This gear turns a robot's head. It sits on a 15 mm hollow shaft, on top of a collar that serves as datum, and meshes with an acetal pinion of 40 teeth, module 0.8, 20°, at 32 mm centres, whose teeth lie 0 to 5 mm above the collar. The shaft has a flat 6.8 mm from its axis, beginning 5 mm up, on the side that can be reached with a key. The head's hub, 26 mm across, rests on the gear 11 mm above the collar and can press down with 100 N. Torque reaches 0.85 N m. Stop posts leave 22 mm of radius free. Indoor use; 30 a year.

At 32 mm centres and module 0.8 the pair has 80 teeth, so this gear has 40 as well, and is 33.6 mm across the tips. At 16 mm pitch radius, 0.85 N m is 53 N on a tooth. Over 5 mm of face that makes about 34 MPa, little for aluminium 6061, and the metal gear leads heat away from its acetal partner.

Above the teeth a 26 mm hub rises to 11 mm. It carries the head's hub over its full face and gives the set screw its thread. The M3 hole is 8 mm up, so the whole screw lands on the flat. Between shaft and outside there are 5.5 mm of thread, and a 6 mm screw ends just inside the surface.

Bore and blank are turned in one chucking, so that the teeth, hobbed next, run true to the shaft.

The model, in FreeCAD:

```python
"""Neck gear."""

import math
import FreeCAD as App
import Part
from FreeCAD import Vector


def cos(degrees):
    return math.cos(math.radians(degrees))


def broken(*points):
    """A turned contour of (diameter, z); a third number chamfers that corner."""
    out = []
    for k, (d, z, *size) in enumerate(points):
        if not size:
            out.append((d, z))
            continue
        for d1, z1, *_ in (points[k - 1], points[(k + 1) % len(points)]):
            share = size[0] / math.hypot((d1 - d) / 2, z1 - z)
            out.append((d + (d1 - d) * share, z + (z1 - z) * share))
    return out


def tube(outside, bore):
    """Outside and bore of a turned piece, both listed upward, each end corner chamfered by its third number."""
    low, high = outside[0][1], outside[-1][1]
    return (broken((bore[0][0], low), *outside, (bore[-1][0], high))[1:-1],
            broken((outside[0][0], low), *bore, (outside[-1][0], high))[1:-1])


MODULE, BACKLASH = 0.8, 0.06
NECK_TEETH = 40
NECK_BEARING = (15, 24, 5)
NECK_FACE = 5
NECK_GEAR_H = 11
NECK_SET = 8
NECK_GEAR = tube([(MODULE * (NECK_TEETH + 2), 0), (MODULE * (NECK_TEETH + 2), NECK_FACE), (26, NECK_FACE), (26, NECK_GEAR_H, 0.4)], [(15, 0, 0.4), (15, NECK_GEAR_H, 0.4)])


def section(contours):
    """The half section of a turned piece."""
    outside, bore = contours
    points = [Vector(d / 2, 0, z) for d, z in bore + outside[::-1]]
    return Part.Face(Part.makePolygon(points + points[:1]))


def gear_outline(teeth, z):
    """Involute teeth of 20 degrees, the first on +x."""
    pitch = MODULE * teeth / 2
    base, tip, root = pitch * cos(20), pitch + MODULE, pitch - 1.25 * MODULE

    def involute(r):
        return math.sqrt(max(r / base, 1) ** 2 - 1) - math.acos(min(base / r, 1))

    def half(r):
        return (math.pi * MODULE / 2 - BACKLASH) / (2 * pitch) + involute(pitch) - involute(r)

    def at(r, k, side):
        angle = 2 * math.pi * k / teeth + side * half(r)
        return Vector(r * math.cos(angle), r * math.sin(angle), z)

    edges = []
    for k in range(teeth):
        edges += [Part.Arc(at(root, k, -1), at(pitch, k, -1), at(tip, k, -1)).toShape(),
                  Part.Arc(at(tip, k, -1), at(tip, k, 0), at(tip, k, 1)).toShape(),
                  Part.Arc(at(tip, k, 1), at(pitch, k, 1), at(root, k, 1)).toShape(),
                  Part.LineSegment(at(root, k, 1), at(root, k + 1, -1)).toShape()]
    return Part.Face(Part.Wire(edges))


def gear_body(contours):
    """A gear blank's section, stopping under the teeth."""
    outside, bore = contours
    tip = max(d for d, _ in outside)
    return section(([(min(d, tip - 4.5 * MODULE - 0.4), z) for d, z in outside], bore))


gear = gear_outline(NECK_TEETH, 0).extrude(Vector(0, 0, NECK_FACE))
gear = gear.cut(Part.makeCylinder((NECK_BEARING[0] + 2) / 2, NECK_FACE))
body = gear_body(NECK_GEAR).revolve(Vector(0, 0, 0), Vector(0, 0, 1), 360)
gear = gear.fuse(body).removeSplitter()
gear = gear.cut(Part.makeCylinder(3 / 2, 20, Vector(0, 0, NECK_SET), Vector(0, 1, 0)))

result = gear
Part.show(result)
```
